A radio-controlled mower raises and presses down its dozer blade with one electric actuator. Two of these pieces, one on each side of the actuator's rear eye, hang it on the front bumper.

Requirements, from the actuator's pin:

- The pin is an M10 bolt that runs crosswise. The eye is 22 mm wide and swings about 25° as the blade moves. Its hole is 10.3 mm.
- The actuator's gearbox swings with the eye. It is 43 mm wide, so it stands in front of both pieces, and its flat rear face is 16 mm from the pin.
- The bumper is a steel tube 38.1 mm high. Its front face is 17 mm behind the pin, and its middle is 7 mm below it.
- The actuator pushes or pulls with up to 7,000 N before it cuts out, shared by the two pieces. With the blade on the ground this acts along a line 48° below the horizontal, forward.
- Outdoors, with mud and knocks. 1,200 pieces a year.

Each piece takes 3,500 N. A flat plate on edge carries that in its own plane, so I laser-cut it from 4.76 mm S235 and weld it to the bumper's face. It needs no bend.

The foot is 32 mm high, nearly the full height of the tube, and the plate narrows toward the pin. At the foot, the steep load makes about 60 N m. On a section of 4.76 × 32 mm that is 74 MPa, with 15 MPa of direct stress on top, well under the steel's 235.

The hole is 10.3 mm, so the bolt goes in freely and the eye can swing. Bearing pressure is 3,500 / (10 × 4.76) = 74 MPa. The nose has a 12 mm corner above and a 16 mm one below, and leaves nearly 10 mm of steel beyond the hole along the line of pull.

The lower corner is the rounder one because of the gearbox. With the blade down, a 12 mm corner would reach 15.7 mm from the pin toward a face at 16 mm, and the bolt's play in the two 10.3 mm holes uses up that 0.3 mm when the actuator pushes. With 16 mm the nose reaches 14.9 mm, which gives 1.1 mm of room, and 0.8 mm when the play is taken up.

The part in CadQuery (millimetres):

```python
"""Bumper lug."""

import cadquery as cq

PLATE_T = 4.76
FRONT_Y = 392
BUMPER_W = 19.05
BUMPER_Z = 303
HEAVY_RAM_PIN = 10
DOZER_EYE = HEAVY_RAM_PIN + 0.3
DOZER_RAM_AT = (428, 310)

back = DOZER_RAM_AT[0] - FRONT_Y - BUMPER_W
rise = BUMPER_Z - DOZER_RAM_AT[1]

# A plate that stands fore and aft, about x = 0.
lug = (
    cq.Workplane("YZ")
    .polyline([(-back, rise - 16), (13.5, -12), (13.5, 15), (-back, rise + 16)])
    .close()
    .extrude(PLATE_T / 2, both=True)
)
# the rounder lower corner clears the actuator's gearbox when the blade is down
lug = lug.edges("|X and >Y").edges("<Z").fillet(16)
lug = lug.edges("|X and >Y").edges(">Z").fillet(12)

result = lug.faces(">X").workplane(origin=(0, 0, 0)).hole(DOZER_EYE)
```
